Eight small tube adapters stand in a row at 9 mm pitch in the ledge of a dispenser's tip arm, and this part keeps them down while users push tips on from below, one at a time, with about 10 N. The adapters' 7 mm collars are sunk flush with the ledge and their 5 mm bodies rise from it; two M3 threads lie on the same line, 42 mm each side of the row's centre. A wall runs 5.5 mm from that line on one side, and the ledge ends 7.5 mm from it on the other. Drips of buffer land here, tubes must come off with the part in place, and 300 are needed a year.

This is a thin flat bar with ten holes, so I laser-cut it from 1.5 mm stainless sheet and tumble it. It needs no coating that buffer could creep under.

The holes for the adapters are 5.4 mm: they pass the 5 mm bodies but overlap the 7 mm collars by 0.8 mm all round. The tubes' barbs stay free above the strip, so tubes can be changed without loosening it. Two 3.4 mm holes take the screws.

The width is 10 mm, which leaves 0.5 mm to the wall. The length is 94 mm, 5 mm past each screw, with 2 mm corners.

The worst push is on a middle tip. The nearer screw takes 5.54 N of the 10 N, and 5.54 N x 37.5 mm = 208 N mm meets a section of 4.6 x 1.5 mm beside the hole, which gives 120 MPa. That is below the yield of 304, about 205 MPa.

The model, in OpenSCAD:

```openscad
// Clamp strip. Holds the adapters down. It stays on for a change of tubes: they pull off the barbs above it, and the tips off the cones below.

$fn = 96;

CLEAR_3 = 3.4;
eps = 0.01;

function row(count, pitch, middle = 0) =
    [for (k = [0 : count - 1]) middle + (k - (count - 1) / 2) * pitch];

CHANNELS = 8;
STRIP_W = 10;
STRIP_T = 1.5;
WELL_PITCH = 9;
WORK_Y = -51;
TIPS_Y = row(CHANNELS, WELL_PITCH, WORK_Y);
THUMBS_Y = row(2, 84, WORK_Y);
LUER = [5, 7, 1.5];  // body, collar, collar's thickness

module rounded_rectangle(size, r) {
    offset(r = r) offset(delta = -r) square(size, center = true);
}

// Holes that start at the points and rise through depth.
module holes(points, d, depth) {
    for (p = points)
        translate([p[0], p[1], p[2] - eps])
            cylinder(d = d, h = depth + 2 * eps);
}

module strip() {
    difference() {
        linear_extrude(height = STRIP_T)
            rounded_rectangle([STRIP_W, THUMBS_Y[1] - THUMBS_Y[0] + STRIP_W], 2);
        holes([for (y = TIPS_Y) [0, y - WORK_Y, 0]], LUER[0] + 0.4, STRIP_T);
        holes([for (y = THUMBS_Y) [0, y - WORK_Y, 0]], CLEAR_3, STRIP_T);
    }
}

strip();
```
